- This wall closes the right side of a wafer flipper's control box and carries the whole unit, 6.7 kg, when it hangs on a host frame.
- Datum: y from the box's front, z from the bench, x from the centre line; millimetres.
- Base plate: edge at x = 65, z = 15 to 27, M4 threads at y = 40, 110, 170, z = 21.
- Upright: edge at x = 65, y = 208 to 220, M4 threads at y = 214, z = 50, 110, 160.
- Hanging plate: bears on x = 75, with three M5 screws from outside at y = 30, 109, 188, z = 38.
- Folded cover over the wall: inner line from (1.5, 15) up to (1.5, 115), to (165.3, 179.5), then level to y = 220; inside bend radius 2.
- Cover screws, M4, at x = 70: one square to the slope, at y = 73 on the sheet's outer face and so 73.55 on the wall's edge; one at y = 177 from above.
- Indoors; 60 needed yearly.

Hanging decides the lower part. The unit's 66 N acts about 75 mm from the outer face and tips the wall about its lower edge, 23 mm below the M5 row. That gives 66 × 75 / 23 = 215 N, or 72 N a screw, so a full 10 mm of 6061 with through threads stays up to z = 47.

Above that the wall only keeps the box square and holds the cover. I mill a pocket 7 deep from the inside, which leaves a 3 mm skin and saves about 0.33 kg. A rim about 15 wide stays along the cover line, because the cover's M4 threads go 8.5 deep into the edge. The rear rim is 16 wide for the upright's screws.

The outline follows the cover's inner line. Its two upper corners have a radius of 3, so they clear the sheet's inside bend of 2. The M4 heads sink into counterbores, so the hanging plate lies flat.

CAD program (FreeCAD, mm):

```python
"""Right wall, drawn flat: x and y here are the box's y and z. The inner face, at the box's x = 65, lies on z = 0, and z points outward."""

import math
import FreeCAD as App
import Part
from FreeCAD import Vector

PITCH = {2: 0.4, 2.5: 0.45, 3: 0.5, 4: 0.7, 5: 0.8, 6: 1}
CLEAR = {2: 2.4, 2.5: 2.9, 3: 3.4, 4: 4.5, 5: 5.5}
COUNTERBORE = {3: (6, 3), 4: (8, 4.5), 5: (10, 5.5)}
LOW = 15
FACE_TOP = 116
DECK = 181
SLOPE = 21.5
SHEET, BEND_R = 1.5, 2
KNEE_Y = (DECK - FACE_TOP) / math.tan(math.radians(SLOPE))
WALL_T, WALL_RIM, WALL_POCKET, WALL_BANDS = 10, 15, 7, (35, 47) # where the pocket begins, left and right
UPRIGHT_Y, UPRIGHT_T = 208, 12                                  # place and thickness
BACK_Y, UPRIGHT_MID = UPRIGHT_Y + UPRIGHT_T, UPRIGHT_Y + UPRIGHT_T / 2
BASE_T = 12
BASE_MID = LOW + BASE_T / 2
SLOPE_SCREW_Y, DECK_SCREW_Y = 73, 177
WALL_BASE_SCREWS, WALL_UPRIGHT_SCREWS = (40, 110, 170), (50, 110, 160)
SIDE_SCREWS = [(y, 38) for y in (30, 109, 188)]
FLIP = App.Rotation(Vector(1, 0, 0), 180)
DOWN = Vector(0, 0, -1)


def beside(x):
    return App.Placement(Vector(x, 0, 0), App.Rotation(Vector(0, 1, 0), Vector(0, 0, 1), Vector(1, 0, 0)))


def on(points, z=0):
    return [App.Placement(Vector(x, y, z), App.Rotation()) for x, y in points]


def under(points, z=0):
    return [App.Placement(Vector(x, y, z), FLIP) for x, y in points]


def hole(places, tool):
    """Copies a tool to each place, whose z points out of the metal."""
    return [tool.transformed(place.toMatrix()) for place in places]


def counterbored(places, size, depth):
    wide, deep = COUNTERBORE[size]
    head = Part.makeCylinder(wide / 2, deep, Vector(), DOWN)
    return hole(places, head.fuse(Part.makeCylinder(CLEAR[size] / 2, depth, Vector(), DOWN)))


def tapped(places, size, depth, through=False):
    tool = Part.makeCylinder(size / 2, depth, Vector(), DOWN)
    if not through:
        core = size - PITCH[size]
        drilled = depth + 2 * PITCH[size]
        tool = tool.fuse([Part.makeCylinder(core / 2, drilled, Vector(), DOWN),
                          Part.makeCone(core / 2, 0, 0.3 * core, Vector(0, 0, -drilled), DOWN)])
    return hole(places, tool)


def near(edges, points):
    return [e for e in edges if any(math.dist((e.CenterOfMass.x, e.CenterOfMass.y), p) < 0.01 for p in points)]


def plate(points, height):
    corners = [Vector(x, y, 0) for x, y in points]
    return Part.Face(Part.makePolygon(corners + corners[:1])).extrude(Vector(0, 0, height))


def cover_line(depth):
    """The cover's side view (y, z), depth under its outer face: front foot, brow, knee, rear end."""
    a = math.radians(SLOPE)
    return [(depth, LOW), (depth, FACE_TOP - depth * math.tan(math.pi / 4 - a / 2)),
            (KNEE_Y + depth * math.tan(a / 2), DECK - depth), (BACK_Y, DECK - depth)]


def top_screws(x, depth=0):
    slope = App.Placement(Vector(x, SLOPE_SCREW_Y, FACE_TOP + SLOPE_SCREW_Y * math.tan(math.radians(SLOPE))),
                          App.Rotation(Vector(1, 0, 0), SLOPE))
    deck = App.Placement(Vector(x, DECK_SCREW_Y, DECK), App.Rotation())
    return [place * App.Placement(Vector(0, 0, -depth), App.Rotation()) for place in (slope, deck)]


WALL_SCREWS = [(y, BASE_MID) for y in WALL_BASE_SCREWS] + [(UPRIGHT_MID, z) for z in WALL_UPRIGHT_SCREWS]
outward = 1

line, pocket = cover_line(SHEET), cover_line(SHEET + WALL_RIM)
wall = plate([(BACK_Y, LOW), *line[::-1]], outward * WALL_T)
wall = wall.makeFillet(BEND_R + 1, near(wall.Edges, line[1:3]))

rear, band = UPRIGHT_Y - 4, WALL_BANDS[outward > 0]
corners = [(pocket[0][0], band), (rear, band), (rear, pocket[3][1]), pocket[2], pocket[1]]
hollow = plate(corners, outward * WALL_POCKET)
hollow = hollow.makeFillet(9, near(hollow.Edges, corners))
wall = wall.cut(hollow)

holes = counterbored((on if outward > 0 else under)(WALL_SCREWS, outward * WALL_T), 4, WALL_T)
holes += tapped([beside(0).inverse() * p for p in top_screws(outward * WALL_T / 2, SHEET)], 4, 8.5)
if outward > 0:
    holes += tapped(under(SIDE_SCREWS), 5, WALL_T, True)
wall = wall.cut(holes).removeSplitter()

result = wall
Part.show(result)
```
